At the top of a test stand, a vertical 10 mm shaft turns in two 6000 bearings (10 x 26 x 8 mm) with 27 mm spacers between them; this part holds them to the stand's upright plate. The plate's rough-cut edge is 20 mm from the shaft's axis. Behind it is a milled pad, 9 mm thick, centred on the axis and about 70 mm high, with four M5 clearance holes 30 and 47 mm from the axis in rows 24 mm apart, and two 4 mm dowel holes midway between the rows, 26 and 50 mm from the axis. The dowel holes in plate and housing are first made 0.03 mm undersize, then reamed through both pieces together at assembly. A side load of 33 N acts 436 mm below the housing's middle, and thrust may point up or down. The bearings must turn very freely and be replaceable. Quantity: 100 a year.

Free running depends on round bearing seats, so nothing may squeeze the barrel. I give it a single 12 mm ear that lies flat on one face of the pad; its bolts close no gap. The load pries at the ear with 33 × 0.436 = 14.4 N m, about 300 N on each bolt of a row 24 mm from the other.

The piece is milled and bored from 6061 bar. Both seats are one 26 mm bore, made in one set-up so that they line up. A 2 mm lip stops the bearings at one end and a circlip groove holds them at the other, so thrust is taken both ways and the bearings come out again. The lip's 22.5 mm opening leaves the inner ring and shaft nut free.

The barrel is 36 mm across, which leaves a 5 mm wall. It is 48 mm long, to hold lip, bearings, spacer and groove. The ear's shoulder stands 0.5 mm clear of the rough plate edge, so the dowels alone set the position.

The part in FreeCAD (millimetres):

```python
"""Yaw housing, drawn upside down: z = 0 is the lip's outer face, which is the top in use; +x points to the plate."""

import math
import FreeCAD as App
import Part
from FreeCAD import Vector

CLEAR = {2: 2.4, 3: 3.4, 4: 4.5, 5: 5.5, 6: 6.6, 8: 8.4}
LEAD_IN = 0.5  # chamfer of the bore's mouth and the ear's end
outside, width, spacer = 26, 8, 27
lip, lip_d, length, barrel_d = 2, 22.5, 48, 36
groove_d, groove_w = 27.2, 1.3
ear_t, root, reach = 12, 20, 56
screw, rows, pitch = 5, (30, 47), 24
pad, dowel_d, dowels = 9, 4, (26, 50)
EAR_BLEND = 10
EDGE_GAP = 0.5
SIDES = (1, -1)


def outline(circles):
    """The face inside a belt that is laid anticlockwise round circles (x, y, r)."""
    ways = []
    for (x0, y0, r0), (x1, y1, r1) in zip(circles, circles[1:] + circles[:1]):
        ways.append(math.atan2(y1 - y0, x1 - x0) + math.asin((r0 - r1) / math.hypot(x1 - x0, y1 - y0)))

    def touch(circle, way):
        return Vector(circle[0] + circle[2] * math.sin(way), circle[1] - circle[2] * math.cos(way), 0)

    edges = []
    for k, circle in enumerate(circles):
        come, go = ways[k - 1], ways[k]
        if circle[2]:
            turn = (go - come) % math.copysign(math.tau, circle[2])
            edges.append(Part.Arc(touch(circle, come), touch(circle, come + turn / 2), touch(circle, go)).toShape())
        edges.append(Part.LineSegment(touch(circle, go), touch(circles[(k + 1) % len(circles)], go)).toShape())
    return Part.Face(Part.Wire(edges))


def housing_plan():
    half = pad / 2 + ear_t
    blend_x = math.sqrt((barrel_d / 2 + EAR_BLEND) ** 2 - (half + EAR_BLEND) ** 2) + 0.5
    ear = [(blend_x, -half - EAR_BLEND, -EAR_BLEND), (reach - 2, 2 - half, 2), (reach, -pad / 2, 0)]
    return outline([(0, 0, barrel_d / 2), *ear])


def housing_bolts():
    return [(x, length / 2 + s * pitch / 2) for x in rows for s in SIDES]


def cross_hole(x, z, d):
    """A cutter along y, right through the ear."""
    return Part.makeCylinder(d / 2, 2 * barrel_d, Vector(x, -barrel_d, z), Vector(0, 1, 0))


groove_z = lip + 2 * width + spacer
seat, shoulder, clear = -pad / 2, root - EDGE_GAP, barrel_d / 2

body = housing_plan().extrude(Vector(0, 0, length))
body = body.cut(Part.makeCylinder(lip_d / 2, length))
body = body.cut(Part.makeCylinder(outside / 2, length, Vector(0, 0, lip)))
body = body.cut(Part.makeCylinder(groove_d / 2, groove_w, Vector(0, 0, groove_z)))
body = body.cut(Part.makeCone(outside / 2, outside / 2 + LEAD_IN, LEAD_IN, Vector(0, 0, length - LEAD_IN)))

rebate = [(shoulder, seat, 0), (reach - LEAD_IN, seat, 0), (reach, seat - LEAD_IN, 0), (reach, clear, 0), (shoulder, clear, 0)]
body = body.cut(outline(rebate).extrude(Vector(0, 0, length)))

for x, z in housing_bolts():
    body = body.cut(cross_hole(x, z, CLEAR[screw]))
for x in dowels:
    body = body.cut(cross_hole(x, length / 2, dowel_d))

result = body
Part.show(result)
```
